Under the nose of a 5 kg cleaning robot, a free caster wheel must swivel and trail. Heights are from the floor and the datum is the swivel axis. The acetal carrier above has a bore of 7.4 mm, tapering to 7.2, from 31.4 to 41 mm, inside a cup 34 mm across that opens downward at 24 mm. A 9 mm washer and a 2.9 mm thread-forming screw hold the fork from above. The wheel is 28 mm across and 13.6 mm wide at its hub, and turns on a 3 mm pin, 18 mm long, 14 mm high and 5 mm behind the swivel axis. It bears up to 25 N on hard floors, with dust and some damp. One robot takes one fork, so 100,000 are made a year.

Stem, crown and legs come as one moulding in PA6, which runs well in the acetal carrier because the two plastics differ.

The stem is 7.1 mm across at its foot and ends at 41.3 mm, 0.3 above the carrier. The washer therefore clamps the stem, not the carrier, and the fork stays free to turn. With the wheel trailing by 5 mm, 25 N bends the stem by 125 N mm: over 35 mm³ that is 3.6 MPa.

The crown is a disc 31.9 mm across and 2 mm thick, with its underside 1 mm over the wheel. The legs are 2.4 mm thick at the crown and taper downward for the mould, which leaves about 0.3 mm beside each end of the hub. The pin's hole is drilled through both legs in one pass, so it lines up and the mould needs no side cores.

CAD program (FreeCAD, mm):

```python
"""Caster fork."""

import math
import FreeCAD as App
import Part
from FreeCAD import Vector

DRAFT = 0.6
PILOT = {1.7: 1.35, 2.2: 1.75, 2.9: 2.3}
CASTER_WELL = 39.4
CASTER_ROOF = 31.4
CASTER_R = 14
CASTER_TRAIL = 5
CASTER_TOP = 41


def lean(height, draft=DRAFT):
    return abs(height) * math.tan(math.radians(draft))


def prism(points, way):
    return Part.Face(Part.makePolygon(points + points[:1])).extrude(way)


def peg(at, d, z0, z1, draft=DRAFT):
    """A boss or a cored hole: d across at z0, narrowing by its draft toward z1."""
    return Part.makeCone(d / 2, d / 2 - lean(z1 - z0, draft), abs(z1 - z0), Vector(*at, z0), Vector(0, 0, z1 - z0))


def disc(at, d, z0, z1):
    return Part.makeCylinder(d / 2, abs(z1 - z0), Vector(*at, z0), Vector(0, 0, z1 - z0))


def rod(d, a, b):
    way = Vector(*b) - Vector(*a)
    return Part.makeCylinder(d / 2, way.Length, Vector(*a), way)


def along_y(points, y0, y1):
    """A feature drawn in (x, z) and extruded along -y."""
    return prism([Vector(x, y0, z) for x, z in points], Vector(0, y1 - y0, 0))


def both_sides(*solids):
    return [s for solid in solids for s in (solid, solid.mirror(Vector(0, 0, 0), Vector(0, 1, 0)))]


bored = True

crown = CASTER_ROOF - 0.4
leg = along_y([(-9, crown), (CASTER_TRAIL - 3.6, CASTER_R - 4), (CASTER_TRAIL + 4.4, CASTER_R - 4), (12, crown)], 10, 6)
# the two lower corners of the side view
corners = [e for e in leg.Edges
           if abs(e.CenterOfMass.y - 8) < 0.01 and abs(e.CenterOfMass.z - (CASTER_R - 4)) < 0.01]
leg = leg.makeFillet(3, corners)

# the leg's thickness, narrowing by its draft from the crown down
thickness = prism([
    Vector(-20, 6.9, crown),
    Vector(-20, 9.3, crown),
    Vector(-20, 9.3 - lean(crown), 0),
    Vector(-20, 6.9 + lean(crown), 0),
], Vector(40, 0, 0))

plate = disc((0, 0), CASTER_WELL - 7.5, crown - 2, crown)
fork = plate.multiFuse(both_sides(leg.common(thickness)) + [
    disc((0, 0), 11, crown, CASTER_ROOF),
    peg((0, 0), 7.1, CASTER_ROOF, CASTER_TOP + 0.3),
]).removeSplitter()
fork = fork.cut(disc((0, 0), PILOT[2.9], CASTER_TOP + 0.3, CASTER_ROOF - 1))
if bored:
    fork = fork.cut(rod(2.96, (CASTER_TRAIL, -12, CASTER_R), (CASTER_TRAIL, 12, CASTER_R)))

result = fork
Part.show(result)
```
